- Seals the round cover of a motor's terminal box.
- Datum: the cover's axis.
- Cover: a recess 155.5 in diameter and 1.6 deep; its flat floor runs inward to 114. Outside the recess, metal meets metal when the cover is shut.
- Box: rim wall from 147 to 160 in diameter, with four screw bosses 16 wide on a 134 circle, at 45 degrees to the vertical.
- M6 screws pass through at the bosses. On display units, 11 mm posts stand there and must bear directly on the cover.
- It stays with the cover when that is taken off.
- Water jets and dust outside, traces of gear oil inside.
- One per motor, 600 a year.

The recess sets the squeeze. A 2 mm sheet stands 0.4 mm out of it, so tightening the cover until the metal meets compresses the rubber by 20%, however hard the screws are pulled. NBR stands the oil. A flat ring from sheet needs only a steel-rule die.

The outside is 155, which drops into the recess and covers 4 mm of the box's wall all round. The inside is 114, level with the edge of the flat floor, so the ring is wide enough to be glued down and to surround the screws.

Four holes of 11.5 on the 134 circle let the display posts through to the metal with 0.25 mm to spare all round. At least 4 mm of rubber remains on either side of each hole, so the ring does not tear when it is handled.

The model, in build123d:

```python
"""Cover gasket."""

from build123d import *

POSTS = 4
POST_CIRCLE = 134
POST_D = 11
GASKET = (114, 155, 2)
GASKET_HOLE_D = POST_D + 0.5  # the posts pass through and bear on the cover
CUT = Mode.SUBTRACT


def around(r, angles, z=0, facing=Location()):
    """Places on a circle about z."""
    return [Rot(0, 0, angle) * Pos(r, 0, z) * facing for angle in angles]


def evenly(count, first=0):
    return [first + 360 * k / count for k in range(count)]


POST_ANGLES = evenly(POSTS, 180 / POSTS)

with BuildPart() as gasket:
    with BuildSketch():
        Circle(GASKET[1] / 2)
        Circle(GASKET[0] / 2, mode=CUT)
        with Locations(*around(POST_CIRCLE / 2, POST_ANGLES)):
            Circle(GASKET_HOLE_D / 2, mode=CUT)
    extrude(amount=GASKET[2])

result = gasket.part
```
